Closes the purge gas inlet of a vacuum pump whenever no gas line is fitted. The user removes it by hand, without tools, and screws a hose fitting into the same hole.

The hole is G1/8 in an aluminium housing, tapped to 14.5 mm below a flat spot face 18 mm across. On one side a flat on the housing cuts this face off, 7.65 mm from the hole's axis. Round the thread the face has a recess 14 mm in diameter and 1.5 mm deep, which takes a 9 x 2 mm O-ring. The part must cover that recess and squeeze the ring to the recess depth.

Atmosphere presses it in with about 15 N. Nothing limits its length outward up to 12 mm. The place should be easy to find by eye against bare metal. 2,000 are needed a year.

Finger tightening is enough here, because the seal needs only metal contact on the spot face: the recess then sets the O-ring to 1.5 mm, a squeeze of a quarter.

The head is 17 mm across. Inside its 0.5 mm lower chamfer it overlaps the 14 mm recess by 1 mm, and it still fits within the 18 mm round of the spot face. Where the housing's flat cuts that face off, the head overhangs by 0.85 mm and bears on only 0.65 mm, which still covers the recess. It is 8 mm high, for two fingers, with a 1 mm chamfer on top and a knurled rim, which the model draws plain.

The shank is 12 mm long, so it can't bottom in the 14.5 mm hole. Its first 2 mm are relieved to 8.4 mm, which lets the thread run out and leaves room for the ring. A 0.7 mm chamfer starts the thread.

I turn it from 6061 bar in one holding and part it off. Black anodising makes it stand out from the bare housing.

The model, in CadQuery:

```python
"""Purge plug."""

import cadquery as cq

GAS_THREAD = 9.73
GAS_NECK = 8.4
GAS_RELIEF = 2
GAS_LONG = 12
PURGE_HEAD = 17
HEAD_H = 8


def gas_screw(head):
    thread = (
        cq.Workplane("XY", origin=(0, 0, -GAS_LONG))
        .circle(GAS_THREAD / 2)
        .extrude(GAS_LONG - GAS_RELIEF)
        .faces("<Z").edges().chamfer(0.7)
    )
    neck = cq.Workplane("XY", origin=(0, 0, -GAS_RELIEF)).circle(GAS_NECK / 2).extrude(GAS_RELIEF)
    cap = (
        cq.Workplane("XY")
        .circle(head / 2)
        .extrude(HEAD_H)
        .faces("<Z").edges().chamfer(0.5)
        .faces(">Z").edges().chamfer(1)
    )
    return thread.union(neck).union(cap)


plug = gas_screw(PURGE_HEAD)

result = plug
```
